This post carries the right-hand pivot of a heavy tilting hood and the lower end of its gas spring.

Datum: table top, machine centre, table's front edge. Sizes in mm.

- Pivot stub: 28 across, seated 399 out from centre, 764 back, 505 up, held by an M10 screw from inside.
- The hood hangs on that stub 98 outboard of its seat. Weight and spring together load it with 270 N at most.
- Gas spring pin: M8 thread with a nut behind it, on the same plane, 600 back, 330 up; 170 N.
- Table threads: M8, 432 out, at 590 and 785 back.
- Cables run between 350 and 385 out, near the table. A side wall's foot begins 495 out.
- Indoor use, opened many times a day.
- 12 a year, for this side.

Pivot stub and spring seat on one plane, so a flat plate can carry both. One bend makes its foot. The foot turns outward, over the table's threads and away from the cables, and ends 46 mm short of the wall's foot.

The overhung pivot sets the thickness. 270 N × 101 mm to the plate's middle is 27 N m. At the pivot the plate is 107 mm wide, 96 mm without the hole. At 6 mm thick the stress is 27,000 / (96 × 6² / 6) = 47 MPa, a fifth of S235's yield. Lower down the plate widens to 255 mm.

It is laser cut from S235 and bent with an inside radius of 6 mm. The front edge slopes from the spring up to the pivot, since nothing is carried in that corner. An 11 mm hole takes the pivot screw, an M8 thread the spring's pin, and 10 mm holes in the foot leave some adjustment.

The part in build123d (millimetres):

```python
"""Right hinge post."""

import math
from functools import cache
from build123d import *

UP, DOWN, RIGHT, LEFT, REAR, FRONT = (Vector(v) for v in ((0, 0, 1), (0, 0, -1), (1, 0, 0), (-1, 0, 0), (0, 1, 0), (0, -1, 0)))
CUT = Mode.SUBTRACT
CLEAR = {2: 2.4, 2.5: 2.9, 3: 3.4, 4: 4.5, 5: 5.5, 6: 6.6, 8: 9, 10: 11, 16: 17.5}  # ISO 273
TABLE = 900
PIVOT = (764, 1405)
HINGE_X, HINGE_T, HINGE_Y, HINGE_BOLTS = 399, 6, (560, 815), [(432, 590), (432, 785)]
STRUT_FOOT = (600, 1230)


def outline(plane, corners):
    """A polygon; a third number rounds that corner."""
    with BuildSketch(plane) as sketch:
        Polygon(*[corner[:2] for corner in corners], align=None)
        for u, v, radius in (corner for corner in corners if len(corner) == 3):
            fillet(sketch.vertices().sort_by_distance((u, v, 0))[0], radius)
    return sketch.sketch


def oblong(u, v, radius=0):
    return [(*corner, radius) if radius else corner for corner in ((u[0], v[0]), (u[1], v[0]), (u[1], v[1]), (u[0], v[1]))]


def prism(plane, corners, bounds, mode=Mode.ADD):
    low, high = sorted(bounds)
    extrude(outline(plane.offset(low), corners), high - low, dir=plane.z_dir, mode=mode)


def facing(point, way):
    return Plane(point, z_dir=way).location


def boss(points, way, d, length, mode=Mode.ADD):
    with Locations(*[facing(point, way) for point in points]):
        Cylinder(d / 2, length, align=(Align.CENTER, Align.CENTER, Align.MIN), mode=mode)


def drill(points, way, d, depth):
    """Holes into a face that looks along way."""
    boss(points, -Vector(way), d, depth, CUT)


def at_z(z, points):
    return [(x, y, z) for x, y in points]


def shifted(points, du, dv):
    return [(u + du, v + dv, *rest) for u, v, *rest in points]


def fold(plane, a, b, angle, t, leg=0):
    """A bend on the edge a to b of a sheet that lies on the plane, left of that edge, with a flat leg. Gives the leg's plane."""
    a, b = plane.from_local_coords(a), plane.from_local_coords(b)
    edge, width = Plane(b, x_dir=a - b, z_dir=plane.z_dir), (a - b).length
    centre = 2 * t if angle > 0 else -t
    section = outline(Plane(b, x_dir=edge.x_dir, z_dir=-edge.y_dir), oblong((0, width), (0, t)))
    revolve(section, Axis(b + edge.z_dir * centre, edge.x_dir * math.copysign(1, angle)), abs(angle))
    flange = Plane(edge.location * Pos(0, 0, centre) * Rot(angle, 0, 0) * Pos(0, 0, -centre))
    if leg:
        prism(flange, oblong((0, width), (0, leg)), (0, t))
    return flange


@cache
def make_right_hinge_post():
    """A plate with a bent foot; it carries the hood's pivot and the gas spring.

    x = 0 is the plate's outer face, 399 out from the machine's centre; y runs from the table's front edge and z from its top.
    The heights in TABLE, PIVOT and STRUT_FOOT are from the floor."""
    face, (front, rear) = Plane.YZ.offset(-HINGE_T), HINGE_Y
    (y, z), strut = (PIVOT[0], PIVOT[1] - TABLE), (STRUT_FOOT[0], STRUT_FOOT[1] - TABLE)
    with BuildPart() as post:
        prism(face, [(front, 2 * HINGE_T), (rear, 2 * HINGE_T), (rear, z + 30, 20), (y - 25, z + 30, 20), (front, strut[1] + 30, 20)], (0, HINGE_T))
        fold(face, (front, 2 * HINGE_T), (rear, 2 * HINGE_T), 90, HINGE_T, 44)
        drill([(0, y, z)], RIGHT, CLEAR[10], HINGE_T)
        drill([(0, *strut)], RIGHT, 8, HINGE_T)
        drill(at_z(0, shifted(HINGE_BOLTS, -HINGE_X, 0)), DOWN, 10, HINGE_T)
    return post.part


result = make_right_hinge_post()
```
